The regulator end of a propane hose needs a fitting. Its front face, our datum, goes into a 1/4-18 NPT female port (ASME B1.20.1, at least 10.2 mm of effective thread). A fitter tightens it once with a wrench.

At the other end it holds a hose with a 6.4 mm bore and 13 mm outside, under a steel ferrule 25 mm long. The ferrule's neck slips on at 7.4 mm inside, is up to 2.95 mm long, and is then closed to 6.4 mm. It must lock to the fitting, so that a 900 N pull does not draw the hose off.

Working pressure is 24 bar, and the gas needs at least 6 mm². The complete hose has a tight mass limit, so save metal where you can. Make 100,000 a year.

Free-cutting brass hexagon bar gives the wrench its flats without milling. The 9/16 in size, 14.29 mm across flats, is the right one: the thread is 13.72 mm across, and 1/2 in bar would not hold it.

The hexagon starts 13.5 mm from the face, which leaves room for the thread and its run-out. It is 5.5 mm long, with bevelled corners.

An 8.5 mm bore, 14 mm deep, takes out about 5 g and shortens the 4 mm drilling behind it to 27 mm. Behind the mouth's chamfer, the wall under the thread's roots is still 1.25 mm, or about 8 MPa at 24 bar.

The tail is 23 mm long. A 3.15 mm groove takes the ferrule's neck, and a 7.2 mm collar, 0.85 mm wide, holds it: 900 N gives 105 MPa on its face. Four 7.2 mm barbs then grip the hose, with square faces against the pull and ramps towards the tip for pushing on.

CAD program (OpenSCAD, mm):

```openscad
// Outlet fitting.

$fn = 96;
eps = 0.01;

EDGE = 0.3;
TAIL_L = 23;
TAIL_BORE = 4;
TAIL_ROOT_D = 6.4;
BARB_D = 7.2;
COLLAR_L = 4;
BARBS = 4;
BARB_LAND = 0.4;
BARB_GAP = 1.5;
LOCK_W = 3.15;  // groove for the ferrule's neck, which may come from the press 0.35 too long and still has 0.2 to spare
BARB_PITCH = (TAIL_L - COLLAR_L) / BARBS;
NPT_D = 13.72;
NPT_E0 = 12.126;
NPT_PITCH = 1.411;
NPT_TAPER = 1 / 16;
NPT_CHAMFER = 1.2;
NPT_DEPTH = 0.8 * NPT_PITCH;
NPT_TIP_D = NPT_E0 + NPT_DEPTH;
HEX_AF = 14.29;
HEX_AT = 13.5;
HEX_L = 5.5;
HEX_CHAMFER = 25;
OUTLET_BORE = 8.5;
OUTLET_MOUTH_D = 10;
OUTLET_BORE_DEPTH = 14;
DRILL_POINT = 140;
OUTLET_L = HEX_AT + HEX_L;
HEX_CORNER_D = HEX_AF / cos(30);
HEX_BEVEL = (HEX_CORNER_D - NPT_D) / 2 * tan(HEX_CHAMFER);

// Revolves an outline of [diameter, z] points about z.
module turned(points) {
    rotate_extrude()
        polygon([for (p = points) [p[0] / 2, p[1]]]);
}

// Groove for the ferrule's neck, collar and barbs, from the shoulder at z = at to the tip.
function tail_outline(at) = concat(
    [[TAIL_ROOT_D, at], [TAIL_ROOT_D, at + LOCK_W], [BARB_D, at + LOCK_W], [BARB_D, at + COLLAR_L]],
    [for (k = [0 : BARBS - 1])
        let (z = at + COLLAR_L + k * BARB_PITCH)
        each [[TAIL_ROOT_D, z], [TAIL_ROOT_D, z + BARB_GAP], [BARB_D, z + BARB_GAP], [BARB_D, z + BARB_GAP + BARB_LAND]]],
    [[TAIL_ROOT_D - 2 * EDGE, at + TAIL_L]]
);

// Crests of the pipe thread, from the face to the chamfer of the hexagon.
function thread_outline() = [
    [NPT_TIP_D - 2 * NPT_CHAMFER, 0],
    [NPT_TIP_D + NPT_CHAMFER * NPT_TAPER, NPT_CHAMFER],
    [NPT_D, (NPT_D - NPT_TIP_D) / NPT_TAPER],
    [NPT_D, HEX_AT],
    [HEX_CORNER_D + 0.1, HEX_AT + HEX_BEVEL]
];

point = (OUTLET_BORE - TAIL_BORE) / 2 / tan(DRILL_POINT / 2);

module outlet() {
    intersection() {
        translate([0, 0, -eps])
            cylinder(d = HEX_CORNER_D, h = OUTLET_L + TAIL_L + 2 * eps, $fn = 6);
        turned(concat(
            [[OUTLET_MOUTH_D, 0]],
            thread_outline(),
            [[HEX_CORNER_D + 0.1, OUTLET_L - HEX_BEVEL], [NPT_D, OUTLET_L]],
            tail_outline(OUTLET_L),
            [[TAIL_BORE, OUTLET_L + TAIL_L],
             [TAIL_BORE, OUTLET_BORE_DEPTH + point],
             [OUTLET_BORE, OUTLET_BORE_DEPTH],
             [OUTLET_BORE, (OUTLET_MOUTH_D - OUTLET_BORE) / 2]]
        ));
    }
}

outlet();
```
